- Carries the back cushion of a performer's seat on a stage robot. Only one is needed. Datum: the backrest's foot on its centre line, measured up the backrest.
- Welded to the front of two upright posts of stainless 304, 20 mm wide, centred 204 mm to each side. The armrest tubes begin 214 mm from the centre line.
- A cross rail's lower edge is 430 mm up; the seat cushion's top is 22 mm up.
- Behind it, 240 mm up, runs a solid rail with M8 threads 106 mm to each side. The lap belt's anchors are screwed to that rail through this piece.
- A 100 kg rider leans on it, and is thrown back at up to 3 g in a stop.
- Indoors, sweat and cleaning agents.

A single seat justifies no press tool, so this is a flat sheet, laser-cut. It is 304 like the posts, so the joint welds readily and needs no paint against sweat.

The sheet is 2 mm thick. It is held at both sides and backed across the middle by the belt's rail, so a rider thrown back loads it partly as a stretched skin. The cushion, glued on, spreads the force.

It is 404 mm wide and so laps each post by 8 mm: enough for a weld along its edge, which stays 12 mm clear of the armrest tubes. It is 380 mm high, from 28 to 408 mm up, between the seat cushion and the cross rail. Corners have a 10 mm radius.

Two 9 mm holes, 22 mm above its middle, let the M8 belt screws through. The sheet is only clamped there, and the belt's pull goes into the solid rail.

The model, in CadQuery:

```python
"""Back pan.

x runs up the backrest from the sheet's middle, which is 218 mm above the backrest's foot; y runs across.
z points forward from the front of the posts.
"""

import cadquery as cq

M8_CLEAR = 9  # ISO 273 holes

BACK_PAN = (380, 404)
PAN_T = 2
BACK_PAN_Z = 218
BELT_Z = 240
BELT_BOLT_Y = 106


def plate(length, width, radius, thickness):
    return cq.Workplane("XY").rect(length, width).extrude(thickness).edges("|Z").fillet(radius)


def belt_bolts():
    u = BELT_Z - BACK_PAN_Z
    return [(u, BELT_BOLT_Y), (u, -BELT_BOLT_Y)]


result = plate(*BACK_PAN, 10, PAN_T).cut(
    cq.Workplane("XY").pushPoints(belt_bolts()).circle(M8_CLEAR / 2).extrude(PAN_T)
)
```
